Stationary half of a thread cutter for knitwear. Datum: crank axis on the face where the blades meet; teeth point to -x, strokes run in y.

- Moving blade: 38 mm wide, tips at x -20.5, heel at x 7, stroke ±1.5 mm at 3,450 a minute. It has 16 gaps at 2.2 mm pitch, centred, and is pressed on with 16 N at x -9.
- A driving rib 3 mm wide and 20 mm long stands 1.1 mm proud of the moving blade's face, along y at x 0, and needs guiding.
- Housing: seat 44.1 mm wide, M3 threads at x 20.5, y ±15.
- Spring holder behind: M2.5 threads at x 15, y ±4.
- A 0.4 mm comb lies on the front of the teeth. Cloth on it must stay within 2.5 mm of the cut, over a width of at least 30 mm.
- Screw heads may not stand proud. Oiled, humid rooms.
- 1,000 a year, plus replacements.

The edge must last at 3,450 strokes a minute, so it is tool steel O1 at 60 HRC, chromed against rust. Gaps, groove and relief are milled soft; grinding after hardening makes the face flat.

I give it 17 gaps at 2.2 mm, one more than the moving blade. The two sets then line up 1.1 mm either side of mid-stroke, and their roots shut in between. They span 36.7 mm.

The plate is 2.5 mm thick for the screws' countersinks, but that is too much at the cut. A 12 degree bevel leaves 0.5 mm at the tips and 1.6 mm at the roots. With the comb, the cloth stays within 2.0 mm.

Between x -14 and 3.5 the face is relieved by 0.25 mm, so only tooth strip and heel touch. By leverage, about 10 of the 16 N then press on the teeth. A groove 3.12 mm wide, 1.3 mm deep and 26 mm long guides the rib, with 1.5 mm to spare at each end of the stroke.

The part in CadQuery (millimetres):

```python
"""Fixed blade."""

from math import radians, tan
import cadquery as cq

CLEAR = {2.5: 2.9, 3: 3.4, 4: 4.5, 5: 5.5, 6: 6.6, 8: 9}  # clearance holes
SINK = 2.24  # head over thread, ISO 10642


def row(count, pitch):
    return [(k - (count - 1) / 2) * pitch for k in range(count)]


HEAD_LEFT = -21
ROOM_R = 3
BLADE_SCREWS = [(20.5, y) for y in row(2, 30)]
SPRING_SCREWS = [(15, y) for y in row(2, 8)]
FIXED_T, FIXED_W, FIXED_END, FIXED_R, FIXED_BEVEL = 2.5, 44, 25.5, 4, (-23.5, 12)
RELIEF_X, RELIEF_W, RELIEF_DEPTH = (-14, 3.5), 42, 0.25  # only the tooth strip and the heel rail bear
TOOTH_PITCH, GAPS, GAP_ROOT_X, GAP_ROOT, GAP_TAPER, GAP_L = 2.2, 17, -16.5, 1.1, 2.5, 6
GUIDE_W = 3
GUIDE_PLAY = 0.12
GROOVE_DEPTH = 1.3
GROOVE_L = 26


def bay(x0, x1, width, r, depth):
    """A pocket between two x, with round corners."""
    return (
        cq.Workplane(origin=(x0, 0, -depth))
        .box(x1 - x0, width, depth, centered=(False, True, False))
        .edges("|Z")
        .fillet(r)
    )


def tooth_gaps(count):
    """The tapered gaps between a blade's teeth."""
    root, spread = GAP_ROOT / 2, GAP_L * tan(radians(GAP_TAPER))
    gap = (
        cq.Workplane()
        .moveTo(-GAP_L, -root - spread)
        .lineTo(0, -root)
        .threePointArc((root, 0), (0, root))
        .lineTo(-GAP_L, root + spread)
        .close()
        .extrude(-FIXED_T)
        .val()
    )
    return (
        cq.Workplane()
        .pushPoints([(GAP_ROOT_X, y) for y in row(count, TOOTH_PITCH)])
        .eachpoint(lambda loc: gap.moved(loc))
    )


def bevel(edge, angle):
    """What the wheel takes off the front of the teeth, where the comb lies."""
    drop = 12 * tan(radians(angle))
    return (
        cq.Workplane("XZ")
        .polyline([(edge, 0), (edge + 12, -drop), (edge, -drop)])
        .close()
        .extrude(FIXED_W, both=True)
    )


blade = (
    cq.Workplane(origin=(HEAD_LEFT, 0, -FIXED_T))
    .box(FIXED_END - HEAD_LEFT, FIXED_W, FIXED_T, centered=(False, True, False))
    .edges("|Z and >X")
    .fillet(FIXED_R)
)
blade = blade.cut(tooth_gaps(GAPS))
blade = blade.cut(bevel(*FIXED_BEVEL))
blade = blade.cut(bay(*RELIEF_X, RELIEF_W, ROOM_R, RELIEF_DEPTH))
blade = blade.cut(cq.Workplane().slot2D(GROOVE_L, GUIDE_W + GUIDE_PLAY, 90).extrude(-GROOVE_DEPTH))
for d, places in ((3, BLADE_SCREWS), (2.5, SPRING_SCREWS)):
    blade = (
        blade.faces("<Z")
        .workplane(origin=(0, 0, 0))
        .pushPoints(places)
        .cskHole(CLEAR[d], SINK * d, 90)
    )

result = blade
```
